Each landing leg of a drone is a carbon rod that plugs into the end of a hollow wingtip. Design the piece between rod and wingtip.

Datum: the rod's axis, with height 0 at the mouth where the rod enters.

- Rod: 7 mm, ending at height 52 in a 6.9 mm plug with a 0.4 mm chamfer. An O-ring on the plug needs a bore of about 7.1 mm. The leg is pushed in and pulled out by hand.
- Wingtip: its rim is at height 34, up to 14 mm thick, and lies from about -21 to 29 along its long side. Above it the room between the skins is an oval about 11.8 x 27 mm.
- Landing: 20 N across the rod, along the oval's long side, 190 mm below the mouth.
- Outdoors.
- Two per craft, 3,000 a year.

The part has two jobs: guide the rod closely, and pass its moment into thin skins.

For the first, a sleeve runs up to height 56. Its seat is cored small, then reamed to 7.14 mm, since a moulded bore that long would taper. The plug stops on the drill's cone, and a 3 mm vent lets air out as the leg goes in.

For the second, two cheeks 13.5 mm wide rise 22 mm above the rim and are bonded to the skins. At their middle the moment is 20 N x 235 mm = 4.7 N m, which shears the two bonds by about 1.8 MPa. Two ribs on the sleeve centre it between the skins.

Outside, a 1.5 mm shell blends from 10.4 mm round at the mouth to an oval of 16.4 x 50.5 mm, which covers the wingtip's rim. Beside the sleeve the cheeks' roots fill this shell: the plastic is 4.6 mm thick there, three times the shell, and will show sink marks on both sides. I accept them, as they mar only its looks: the seat is reamed after moulding, and the cheeks' bonded faces lie above the rim, where the plastic is about 2.1 mm thick. I mould it in ASA along the rod's axis, parted at the rim; it bonds well and weathers well.

The model, in FreeCAD:

```python
"""Leg socket. The rod's axis is Z. Two ribs centre its sleeve between the wingtip's skins, and two cheeks, bonded with gap-filling methacrylate, lead the leg's moment into them."""

import math
import FreeCAD as App
import Part
from FreeCAD import Vector

LEAST_DRAFT = 0.65
LEG_IN = 52
SOCKET_ROWS = [(0, 10.4, -5.2, 5.2), (9, 15, -9, 10), (21, 16, -15, 19), (34, 16.4, -21.5, 29)]  # height, width, outer edge, inner edge
SOCKET_WALL, SLEEVE, SLEEVE_D, SLEEVE_RIB, SLEEVE_TOP, LEG_VENT = 1.5, 11.7, 10.4, 4, 56, 3
CHEEK_OVAL, CHEEK_Y, CHEEK_W, CHEEK_GAP = (5.65, 13.5), -0.6, 13.5, 7  # half axes of the oval that the cheeks are cut from, 0.25 mm short of each skin, and its middle
LEG_SEAT, SEAT_DRILL, SEAT_DEEP = 7.14, 6.9, LEG_IN - 0.25  # reamed 9/32 inch


def tan(degrees):
    return math.tan(math.radians(degrees))


def socket_body(wall):
    wires = []
    for z, width, low, high in SOCKET_ROWS[bool(wall):]:
        middle = Vector(0, (low + high) / 2, z)
        major = Vector(0, (high - low) / 2 - 1.3 * wall + 0.001, 0)
        minor = Vector(-(width / 2 - wall), 0, 0)
        wires.append(Part.Wire(Part.Ellipse(middle + major, middle + minor, middle).toShape()))
    return Part.makeLoft(wires, True, True)


def drafted_block(left, right, width, y, base, bottom, top):
    """Block that narrows upwards on all four sides and has its nominal size at the height base."""
    a, b = (bottom - base) * tan(LEAST_DRAFT), (top - base) * tan(LEAST_DRAFT)
    block = Part.makeWedge(left + a, bottom, a - width / 2, b - width / 2, left + b,
                           right - a, top, width / 2 - a, width / 2 - b, right - b)
    block.rotate(Vector(0, 0, 0), Vector(1, 0, 0), 90)  # the wedge narrows along Y
    block.translate(Vector(0, y, 0))
    return block


def cheek_blocks(bottom, top):
    return [drafted_block(left, right, CHEEK_W, CHEEK_Y, shoulder, bottom, top)
            for left, right in ((-SLEEVE, -CHEEK_GAP / 2), (CHEEK_GAP / 2, SLEEVE))]


def cheek_oval(z):
    """The cheeks' oval, moved inwards by the draft at the height z."""
    a, b = CHEEK_OVAL
    inset = (z - shoulder) * tan(LEAST_DRAFT)
    points = []
    for i in range(120):
        angle = 2 * math.pi * i / 120
        x, y = -a * math.sin(angle), b * math.cos(angle)
        normal = Vector(x / a ** 2, y / b ** 2, 0).normalize()
        points.append(Vector(x - inset * normal.x, CHEEK_Y + y - inset * normal.y, z))
    curve = Part.BSplineCurve()
    curve.interpolate(Points=points, PeriodicFlag=True)
    return Part.Wire(curve.toShape())


floor, top = SOCKET_ROWS[1][0] - 0.5, SOCKET_ROWS[-1][0]
shoulder = top - 1

# the cheeks' roots, which end inside the wall
root_body = socket_body(SOCKET_WALL / 2)
roots = [root_body.common(block) for block in cheek_blocks(shoulder - top, shoulder)]

# sleeve and its two ribs
height = SLEEVE_TOP - floor
sleeve = Part.makeCone(SLEEVE_D / 2, SLEEVE_D / 2 - height * tan(LEAST_DRAFT), height, Vector(0, 0, floor))
ribs = drafted_block(-(SLEEVE + 0.3) / 2, (SLEEVE + 0.3) / 2, SLEEVE_RIB, 0, floor, floor, SLEEVE_TOP)

# the cheeks
oval = Part.makeLoft([cheek_oval(shoulder), cheek_oval(SLEEVE_TOP)], True, True)
cheeks = [oval.common(block) for block in cheek_blocks(shoulder, SLEEVE_TOP)]
core = sleeve.multiFuse([ribs] + roots + cheeks).removeSplitter()

room = socket_body(SOCKET_WALL)
socket = socket_body(0).cut(room).fuse(core)

socket = socket.cut(Part.makeCylinder(LEG_SEAT / 2, SEAT_DEEP))
# the leg's plug bears on the drill's cone
socket = socket.cut(Part.makeCone(SEAT_DRILL / 2, 0, SEAT_DRILL / 2 * tan(31), Vector(0, 0, SEAT_DEEP)))
socket = socket.cut(Part.makeCylinder(LEG_VENT / 2, SLEEVE_TOP))
mouth = min([e for e in socket.Edges if e.BoundBox.ZMax < 0.01], key=lambda e: e.Length)
socket = socket.makeChamfer(0.4, [mouth])

result = socket
Part.show(result)
```
